- The marked face of a centrifuge's sloping console: scales, keys and windows. Datum: middle of the panel's top edge, x to the right, y up the slope.
- It is glued to a clear 0.25 mm film on a steel panel. The panel is flat from y = -2.5 to -92.2, and out to its side bends, which begin at x = ±92.5.
- Two 6 mm shafts at (±57.5, -37), in 7 mm bushes that pass through 8 mm holes, carry knobs of 42 mm diameter. The left one sets speed; the right one sets 1 to 30 minutes.
- Three keys at x = 0, 26 and 52, y = -76.5. Panel and film have 17 mm holes there. Switch buttons, 6.8 mm across, stand 0.5 mm above the panel and travel 0.3 mm at 2.6 N.
- Lamps at (0, -17) and (26, -63.5) shine through 8 x 5.5 mm panel openings, a light bar at (0, -44) through 8 x 27.5 mm.
- Wiped with 70% ethanol, so markings must not rub off.
- 1,000 needed yearly.

Keys that bend and markings that survive wiping can both be had in one plastic film. This is 0.3 mm polycarbonate: the keys are embossed hot, the scales and legends engraved, and outline and windows routed.

- **Keys.** Each is a pad 13.5 mm across at its foot, raised 0.25 mm and hollow beneath. With the 0.25 mm film below, its underside just meets the button at 0.5 mm. The film flexes through the 0.3 mm travel over the 5.1 mm from the button's edge to that of the 17 mm hole, pad included, which strains it by about 3 x 0.3 x 0.3 / 5.1² = 1%. The 1.75 mm ring round the pad could not do this alone: at about 9% it would yield. The raised edge also guides the finger.
- **Scales.** The ticks are cut 0.1 mm deep, so there is no ink to wipe away, and 0.2 mm of film remains. They start 22 mm from each shaft, 1 mm outside the knob. The time scale has 30, one for each minute, with longer ones at 1, 5 and every further 5.
- **Legends.** Ticks and pads alone would not tell the stop key from the lid and start keys, nor give a setting's value. So STOP, LID and START are engraved below the keys at x = 0, 26 and 52, 3 mm high and centred on y = -88.5, which keeps them 2 mm clear of the film that flexes. Numbers 2.5 mm high stand outside the long ticks: 1 to 30 minutes, and 0 to 50 hundred rpm. They clear the ticks by at least 0.5 mm and the film's edge by 0.7 mm. All are cut 0.1 mm deep, like the ticks, with strokes wide enough for the same 0.35 mm cutter. A tick of the speed scale is 250 rpm, so the centrifuge's limit of 4750 rpm is the last tick but one; the panel board's designer is asked to hold the speed there if the knob is turned further.
- **Windows.** They are 1 mm smaller all round than the panel's openings and hide the steel edges. The clear film closes them.
- **Outline.** 185 x 89 mm fills the flat and ends where the panel's side bends begin.

CAD program (CadQuery, mm):

```python
"""Overlay."""

from math import cos, radians, sin
import cadquery as cq


def polar(radius, angle):
    return radius * cos(radians(angle)), radius * sin(radians(angle))


def pair(x, *rest):
    return [(-x, *rest), (x, *rest)]


PANEL_W = 190
PANEL_L = 93
DIALS = dict(zip(("speed", "time"), pair(57.5, -37)))
SCALES = {"speed": (212, -32, 21, range(0, 21, 2)), "time": (200, -32, 30, (0, 4, 9, 14, 19, 24, 29))}  # from, to, ticks, long ticks
TICK_FROM, TICK_SHORT, TICK_LONG, TICK_W, TICK_DEPTH = 22, 26.5, 29.5, 0.35, 0.1
KEYS = {name: (26 * k, -76.5) for k, name in enumerate(("stop key", "lid key", "start key"))}
KEY_D = 13
KEY_RISE = 0.25
FILM = 0.3
LAMPS, LAMP_WINDOW, BAR, BAR_WINDOW, SHAFT_HOLE = [(0, -17), (26, -63.5)], (6, 3.5), (0, -44), (6, 25.5), 8
NUMBERS = {"speed": range(0, 51, 5), "time": (1, 5, 10, 15, 20, 25, 30)}  # at the long ticks: hundreds of rpm, minutes
NUMBER_H, NUMBER_OVAL = 2.5, (32.8, 32)  # the numbers' middles lie on an oval with these half axes
NAME_H, NAME_DROP = 3, 12  # key names, and their distance below the keys' middles
# Characters on a grid 3 wide and 5 high, each corner given as column and row; a second outline is an island left standing
GLYPHS = {
    "0": ("00 30 35 05", "11 21 24 14"),
    "1": ("10 20 25 15",),
    "2": ("00 30 31 11 12 32 35 05 04 24 23 03",),
    "3": ("00 30 35 05 04 24 23 03 02 22 21 01",),
    "4": ("20 30 35 25 23 13 15 05 02 22",),
    "5": ("00 30 33 13 14 34 35 05 02 22 21 01",),
    "A": ("00 10 12 22 20 30 34 25 15 04", "13 23 24 14"),
    "D": ("00 20 31 34 25 05", "11 21 24 14"),
    "L": ("00 30 31 11 15 05",),
    "P": ("00 10 12 32 35 05", "13 23 24 14"),
    "R": ("00 10 12 20 30 22 32 35 05", "13 23 24 14"),
    "T": ("10 20 24 34 35 05 04 14",),
}
GLYPHS.update(I=GLYPHS["1"], O=GLYPHS["0"], S=GLYPHS["5"])


def windows():
    """Openings for lamps, time bar and shafts."""
    openings = cq.Workplane("XY").pushPoints(list(DIALS.values())).circle(SHAFT_HOLE / 2).extrude(FILM)
    for places, (width, height) in ((LAMPS, LAMP_WINDOW), ([BAR], BAR_WINDOW)):
        openings = openings.union(
            cq.Workplane("XY").pushPoints(places).rect(width, height).extrude(FILM).edges("|Z").fillet(1)
        )
    return openings


def ticks():
    """Middle, length and angle of each tick of the two scales."""
    for name, (first, last, count, long) in SCALES.items():
        x, y = DIALS[name]
        for k in range(count):
            angle = first + (last - first) * k / (count - 1)
            end = TICK_LONG if k in long else TICK_SHORT
            dx, dy = polar((TICK_FROM + end) / 2, angle)
            yield (x + dx, y + dy), end - TICK_FROM, angle


def key_pads(level):
    """The three embossed keys, standing on a level."""
    pad = cq.Solid.makeCone(KEY_D / 2 + 0.25, KEY_D / 2 - 0.75, KEY_RISE)
    return (
        cq.Workplane("XY", origin=(0, 0, level))
        .pushPoints(list(KEYS.values()))
        .eachpoint(lambda loc: pad.moved(loc), True)
    )


def tick_grooves():
    grooves = cq.Workplane("XY", origin=(0, 0, FILM))
    for middle, length, angle in ticks():
        grooves = grooves.moveTo(*middle).slot2D(length + TICK_W, TICK_W, angle)
    return grooves.extrude(-TICK_DEPTH)


def legends():
    """Text, height and middle of each key's name and each long tick's number."""
    for name, (x, y) in KEYS.items():
        yield name.split()[0].upper(), NAME_H, (x, y - NAME_DROP)
    for name, (first, last, count, long) in SCALES.items():
        x, y = DIALS[name]
        for k, number in zip(long, NUMBERS[name]):
            dx, dy = polar(1, first + (last - first) * k / (count - 1))
            yield str(number), NUMBER_H, (x + NUMBER_OVAL[0] * dx, y + NUMBER_OVAL[1] * dy)


def characters(part):
    """The legends' characters, filled in (part 0), or the islands within them (part 1)."""
    outlines = cq.Workplane("XY", origin=(0, 0, FILM))
    for text, height, (x, y) in legends():
        cell = height / 5
        for k, character in enumerate(text):
            left = x + (4 * k + 0.5 - 2 * len(text)) * cell
            for corners in GLYPHS[character][part : part + 1]:
                points = [(left + int(c) * cell, y + (int(r) - 2.5) * cell) for c, r in corners.split()]
                outlines = outlines.polyline(points).close()
    return outlines.extrude(-TICK_DEPTH)


overlay = (
    cq.Workplane("XY")
    .center(0, -PANEL_L / 2 - 1)
    .rect(PANEL_W - 5, PANEL_L - 4)
    .extrude(FILM)
    .cut(windows())
    .union(key_pads(FILM))
    .cut(key_pads(0))
    .cut(tick_grooves())
    .cut(characters(0).cut(characters(1)))
)

result = overlay
```
